A drone's carbon tail boom, 22 mm outside with a 1 mm wall, must be gripped at its front end so that it neither slides nor rolls, yet comes out for service. With the boom's axis at the face of a 3 mm plywood bulkhead as datum, the boom ends 8 mm in front of that face and has a 3.1 mm hole in its top wall 4 mm from the end; the bulkhead has 3.4 mm holes 10 mm either side and 14.5 mm below the axis, a radio stands 17 mm to one side and a regulator 23 mm to the other, and tools reach the boom only from above. Uneven air load on the tail rolls the boom with 2.1 N m; 500 a year are needed, for a dry bay.

Service from above, with no play in roll, calls for a slit collar with its screw upright. The outline, the 22.05 mm bore, the 2 mm slit and the bulkhead's threads are milled in one set-up from 6061-T6, 8 mm thick, so the collar covers just the free end of the boom.

An M3 pinch screw stands 15.5 mm from the axis, with 2.8 mm of metal from its clearance hole to the bore and to the outside. Tightened to 0.6 N m it pulls about 1,000 N. The lever about the far wall makes that 2,240 N on the tube, and with a friction of 0.15 the grip is about 7 N m against 2.1.

A second M3 thread on top takes a short screw that stands in the boom's hole. It sets the boom upright before the collar closes. The collar reaches 14 mm toward the radio and 20 mm toward the regulator, which leaves 3 mm to each. The two feet are threaded right through, so screws come from behind the bulkhead.

The part in CadQuery (millimetres):

```python
"""Boom clamp. A slit collar on the middle bulkhead. One screw draws it shut; the other stands in the boom's hole, which sets the boom upright. The part's y = 0 is the boom's front end, and y = 8 the bulkhead's face; x points toward the regulator, and z up."""

import cadquery as cq

SIDES = (1, -1)  # port, starboard
LEAD_IN = 0.4
BULKHEAD_Y = (-76, 138, 180, 60)  # front faces of the front, middle and rear ones, and of the one behind the battery
BOOM_D = 22
BOOM_Y = (130, 790)
BOOM_CLAMP = [(-8, 14.5), (-14, 7), (-14, -19), (14, -19), (20, -8), (20, 14.5)]  # about the boom's axis
BOOM_CLAMP_T, CLAMP_PLAY, SLIT, PINCH_X, PINCH_THREAD, CLAMP_FEET = BULKHEAD_Y[1] - BOOM_Y[0], 0.05, 2, 15.5, 7, (10, -14.5)


def boom_clamp_blank():
    bore = cq.Workplane("XZ").circle((BOOM_D + CLAMP_PLAY) / 2).extrude(-BOOM_CLAMP_T)
    return (
        cq.Workplane("XZ")
        .polyline(BOOM_CLAMP)
        .close()
        .extrude(-BOOM_CLAMP_T)
        .edges("|Y")
        .fillet(1.5)
        .cut(bore)
    )


y, top = BOOM_CLAMP_T / 2, BOOM_CLAMP[0][1]
clamp = (
    boom_clamp_blank()
    .edges("%CIRCLE")
    .edges(cq.selectors.RadiusNthSelector(-1))
    .chamfer(LEAD_IN)
    .cut(cq.Workplane("XY").box(BOOM_D, BOOM_CLAMP_T, SLIT, centered=(False, False, True)))
)
for d, bottom in ((3.4, 0), (3, -SLIT / 2 - PINCH_THREAD), (2.5, -SLIT / 2 - PINCH_THREAD - 3)):  # M3
    clamp = clamp.cut(cq.Workplane("XY", origin=(PINCH_X, y, top)).circle(d / 2).extrude(bottom - top))
clamp = clamp.cut(cq.Workplane("XY", origin=(0, y, 0)).circle(3 / 2).extrude(top))  # M3
clamp = clamp.cut(
    cq.Workplane("XZ")
    .pushPoints([(side * CLAMP_FEET[0], CLAMP_FEET[1]) for side in SIDES])
    .circle(3 / 2)  # M3
    .extrude(-BOOM_CLAMP_T)
)

result = clamp
```
